We need a short cross shaft that takes one side's drive from a bevel wheel to the spur gears of a pipe crawler. Measure from the crawler's middle plane, outward.

- Inner bearing: 608 (8 mm bore), from 2 to 9 mm.
- Outer bearing: flanged 6901 (12 mm bore), from 42.5 to 48.5 mm.
- Bevel wheel: 12 mm bore, back face at 42.5 mm, with a 4 mm cross hole at 39 mm. It is lowered into the body first; the shaft then comes in from outside.
- Two idlers, 32 teeth of module 1.5, lie 39 mm to either side, with their faces from 53.5 to 61.5 mm. The pocket around them runs from 53 to 62 mm.

Peak torque is 10.8 N m at up to 67 rpm, in both directions, in grease. Allow 0.2 mm of end play. We build 300 a year.

Centres of 39 mm with a 32-tooth idler of module 1.5 call for 20 teeth. I cut them on the shaft itself, which saves a joint at 10.8 N m. The part is turned from 42CrMo4 and hobbed.

Every diameter falls toward the inner end, so the shaft enters from outside: 15 mm behind the teeth, 12 through outer bearing and bevel wheel, 8 in the inner bearing. Only the outer journal is tight, at 12.01 mm. The stem is 11.99 and slides through the wheel. The inner shoulder stands at 9.2 mm, which gives the end play.

A 4 mm hole at 39 mm takes a cross pin. Each of its shear planes carries 10.8 / 0.012 = 900 N. The hole leaves about 243 mm³ of torsion modulus, so the shaft sees 44 MPa there before the notch effect.

CAD program (build123d, mm):

```python
"""Pinion shaft."""

import math
from collections import namedtuple
from build123d import *

Y = Vector(0, 1, 0)
Z = Vector(0, 0, 1)
CUT = Mode.SUBTRACT
SIGNS = (1, -1)
EDGE = 0.5
TIGHT = 0.01  # one ring of each bearing is tight by so much, and the other free by as much, so that nothing is pressed through the balls
END_PLAY = 0.2  # of a shaft between its bearings' shoulders
SPRING_PIN_D = 4


class Bearing(namedtuple("Bearing", "bore outside width")):
    @property
    def seat(self):  # N7
        return self.outside - TIGHT

    @property
    def free_seat(self):  # H7
        return self.outside + TIGHT

    @property
    def journal(self):  # k6
        return self.bore + TIGHT

    @property
    def free_journal(self):  # g6
        return self.bore - TIGHT


B608 = Bearing(8, 22, 7)
B6901 = Bearing(12, 24, 6)
MODULE = 1.5
PINION_TEETH = 20
BACKLASH = 0.1
GEAR_Y = 53.5
GEAR_W = 8
BEVEL_WHEEL_BACK = 20.5
BEVEL_PIN_AT = 17
MOTOR_Y = 22
PEDESTAL_Y = 9


def stand(origin, z_dir, x_dir=None):
    """A place at origin whose Z points along z_dir."""
    return Location(Plane(origin, x_dir=x_dir, z_dir=z_dir))


def on(outward, points):
    """Places for holes that open toward outward."""
    return Locations(*[stand(p, outward) for p in points])


def polar(radius, angle):
    return radius * math.cos(math.radians(angle)), radius * math.sin(math.radians(angle))


def half_section(points):
    """The face that is revolved about Z: corners (diameter, z), or (diameter, z, chamfer)."""
    spots, outline = [Vector(p[0] / 2, 0, p[1]) for p in points], []
    for k, (p, here) in enumerate(zip(points, spots)):
        near = spots[k - 1], spots[(k + 1) % len(spots)]
        outline += [here + (q - here).normalized() * p[2] for q in near] if len(p) > 2 and p[2] else [here]
    return Face(Wire.make_polygon(outline))


def hole(*steps):
    """Takes a round hole out at the current places: corners (diameter, depth) from the mouth inward."""
    outline = [(0, -steps[0][1]), *[(d, -deep) for d, deep in steps]] + ([(0, -steps[-1][1])] if steps[-1][0] else [])
    add(Solid.revolve(half_section(outline), 360, Axis.Z), mode=CUT)


def through(d, depth):
    hole((d, 0), (d, depth))


def tooth_flank(module, teeth, backlash):
    """(radius, half the tooth's angle) from the root to the tip of a 20 degree involute."""
    involute = lambda a: math.tan(a) - a
    pitch = module * teeth / 2
    base, root, tip = pitch * math.cos(math.radians(20)), pitch - 1.25 * module, pitch + module
    half = lambda r: (math.pi * module / 2 - backlash) / (2 * pitch) + involute(math.radians(20)) - involute(math.acos(min(base / r, 1)))
    start = max(base, root)
    radii = [root] * (base > root) + [start + (tip - start) * f for f in (0, 0.15, 0.4, 0.7, 1)]
    return [(r, math.degrees(half(r))) for r in radii]


def gear_outline(module, teeth, backlash, z=0):
    """A spur gear's section, with a tooth on +X."""
    flank, step, edges = tooth_flank(module, teeth, backlash), 360 / teeth, []
    at = lambda r, a: Vector(*polar(r, a), z)
    for k in range(teeth):
        for s in SIGNS:
            spots = [at(r, k * step + s * a) for r, a in flank]
            edges += [Edge.make_spline(spots[-5:])] + [Edge.make_line(*spots[:2])] * (len(spots) > 5)
        (root, foot), (tip, land) = flank[0], flank[-1]
        edges.append(Edge.make_three_point_arc(at(tip, k * step - land), at(tip, k * step), at(tip, k * step + land)))
        edges.append(Edge.make_three_point_arc(at(root, k * step + foot), at(root, (k + 0.5) * step), at(root, (k + 1) * step - foot)))
    return Face(Wire(edges))


def spur_teeth(module, teeth, backlash, z_from, z_to):
    extrude(gear_outline(module, teeth, backlash, z_from), z_to - z_from, dir=Z)


back, small, stem = MOTOR_Y + BEVEL_WHEEL_BACK, B608.free_journal, B6901.free_journal
with BuildPart() as shaft:
    revolve(half_section([(0, PEDESTAL_Y - B608.width), (small, PEDESTAL_Y - B608.width, EDGE), (small, PEDESTAL_Y + END_PLAY), (stem, PEDESTAL_Y + END_PLAY, EDGE), (stem, back - 1),
                          (B6901.journal, back), (B6901.journal, back + B6901.width), (15, back + B6901.width), (15, GEAR_Y), (0, GEAR_Y)]), Axis.Z)
    spur_teeth(MODULE, PINION_TEETH, BACKLASH, GEAR_Y, GEAR_Y + GEAR_W)
    with on(Y, [(0, stem / 2, MOTOR_Y + BEVEL_PIN_AT)]):
        through(SPRING_PIN_D, stem)

result = shaft.part
```
